A lid is wanted for the gear space beside a drone's camera. Datum: the tilt axis and the rim that the lid lies on; depth is measured inward.

- Rim outline: a 10 mm radius round the axis, joined to a box from 5.7 ahead to 27.3 behind and from 3.4 below to 14.6 above; the wall's draft takes 0.08 mm off it at the rim. Damper ears stand out above 13.4 mm. The rim's wall is 1.12 mm thick.
- At the very front the wall has a window 3.6 mm high, open to the rim.
- Holes for 1.4 mm screws, 4 mm long, heads 2.7 mm across: on the axis line 11.4 up; and 25 behind, 1.2 down.
- A wheel of 8.5 mm radius turns 0.6 mm deep round the axis; so does a pinion of 7.5 mm radius, 13.9 behind and 5.6 up. The wheel can slide 0.1 mm outward with the camera.
- The servo's case lies 3.45 mm deep, from 9.8 to 26 behind and 1.5 to 9.8 up; the lid must keep it in.
- It is seen from outside. 100,000 a year.

One screw lies above the axis and the other behind it, so the round front edge stands up to 20 mm from the line through them. A curved lip, 0.3 mm deep, runs inside the wall with 0.1 mm of play, centres the lid and stops the edge from shifting. A key enters the window with 0.17 mm on each side, as a second stop. Neither hooks the edge down, for the window is open to the rim: only the plate's stiffness does that.

Lip and key have to miss the wheel. Its face lies 0.6 mm deep, and 0.5 mm when it has slid outward, so a lip 0.5 mm deep would rub on it. The lip and the inner part of the key are therefore only 0.3 mm deep, which leaves 0.2 mm. The deeper part of the key, 0.95 mm, starts at 8.75 mm radius, outside the teeth.

The plate is moulded in black ABS, 1.3 mm thick, with a 0.5 mm chamfer on the visible edge. It ends 0.02 mm inside the rim, so with the lip's play it can stand out 0.08 mm beyond it. Along the top it stops at 13.3 mm, 0.1 mm below the damper ears and the wall, and leaves a slit of that width. Screw heads are let in slightly, with 1.0 mm left under them. A peg reaches 3.45 mm inward to the servo's case, 23.9 mm behind the axis, and holds it without another screw.

CAD program (CadQuery, mm):

```python
"""Left cheek cover. Drawn with z outward from the cheek's rim, and from the tilt axis x rearward and y up."""

import math
import cadquery as cq

WALL = 1.0
FRAME_WALL = 1.2  # the rim's wall before its draft, and the damper ears
FINE_DRAFT = 0.6
SMALL = dict(d=1.4, pilot=1.1, clear=1.6, boss=3.2, head=2.7, high=1.15)  # thread-forming screw 1.4
CHEEK_R, CHEEK_X, CHEEK_COVER = 10.0, (10.15, 14.5), 1.3
YOKE = (-5.7, 27.3, -3.4, 14.6)  # front, rear, underside of its tail, top
MODULE, WHEEL_TEETH, PINION_TEETH, SERVO_WAY = 0.5, 32, 28, 22
CHEEK_SCREWS, CHEEK_SEAT = [(0.0, 11.4), (25.0, -1.2)], 1.0  # and the thickness of the cover under their heads


def polar(r, angle, at=(0, 0)):
    return (at[0] + r * math.cos(math.radians(angle)), at[1] + r * math.sin(math.radians(angle)))


def tan(angle):
    return math.tan(math.radians(angle))


def peg(at, root, tip, d, lean=FINE_DRAFT):
    """A round boss or cored hole along z, d across at its tip and wider toward its root."""
    height = abs(tip - root)
    cone = cq.Solid.makeCone(d / 2 + height * tan(lean), d / 2, height, cq.Vector(*at, root), cq.Vector(0, 0, tip - root))
    return cq.Workplane(obj=cone)


def sector(angle, half, r0, r1):
    return (
        cq.Workplane("XY")
        .moveTo(*polar(r0, angle - half))
        .lineTo(*polar(r1, angle - half))
        .threePointArc(polar(r1, angle), polar(r1, angle + half))
        .lineTo(*polar(r0, angle + half))
        .threePointArc(polar(r0, angle), polar(r0, angle - half))
        .close()
    )


SERVO_AT = polar(MODULE * (WHEEL_TEETH + PINION_TEETH) / 2, SERVO_WAY)
SERVO_TOP = CHEEK_X[0] + WALL - 0.1  # its case's face, measured outward from the drone's middle like CHEEK_X


def cheek_plate(inset, top, height, lean):
    """The cheek's outline from z = 0 up, narrowing by its draft."""
    front, rear, low, _ = YOKE
    corners = [
        (front + inset, low + inset),
        (rear - inset, low + inset),
        (rear - inset - 0.2, top - inset),
        (front + inset + 0.1, top - inset),
    ]
    tail = cq.Sketch().polygon([*corners, corners[0]]).vertices().fillet(1.5 - inset)
    r = CHEEK_R - inset
    disc = peg((0, 0), 0, height, 2 * (r - height * tan(lean)), lean)
    return cq.Workplane("XY").placeSketch(tail).extrude(height, taper=lean).union(disc)


cover = cheek_plate(0.1, YOKE[3] - FRAME_WALL + 0.1, CHEEK_COVER, 2) if False else cheek_plate(0.1, YOKE[3] - FRAME_WALL, CHEEK_COVER, 2)
cover = cover.faces(">Z").edges().chamfer(0.5)
cover = cover.union(sector(180, 70, CHEEK_R - 2.2, CHEEK_R - FRAME_WALL - 0.1).extrude(-0.3))  # lip; it clears the wheel, which can slide 0.1 outward
cover = cover.union(sector(180, 9.5, CHEEK_R - 2.2, CHEEK_R - 0.15).extrude(-0.3))  # key in the wall's window; only outside the teeth does it go deeper
cover = cover.union(sector(180, 9.5, CHEEK_R - 1.25, CHEEK_R - 0.15).extrude(-0.95))
for p in CHEEK_SCREWS:
    cover = cover.cut(peg(p, 2, -1, SMALL["clear"], 0.1)).cut(peg(p, 2, CHEEK_SEAT, SMALL["head"] + 0.5))
cover = cover.union(peg((SERVO_AT[0] + 10, SERVO_AT[1]), 0, SERVO_TOP - CHEEK_X[1], 1.8))  # holds the servo in

result = cover
```
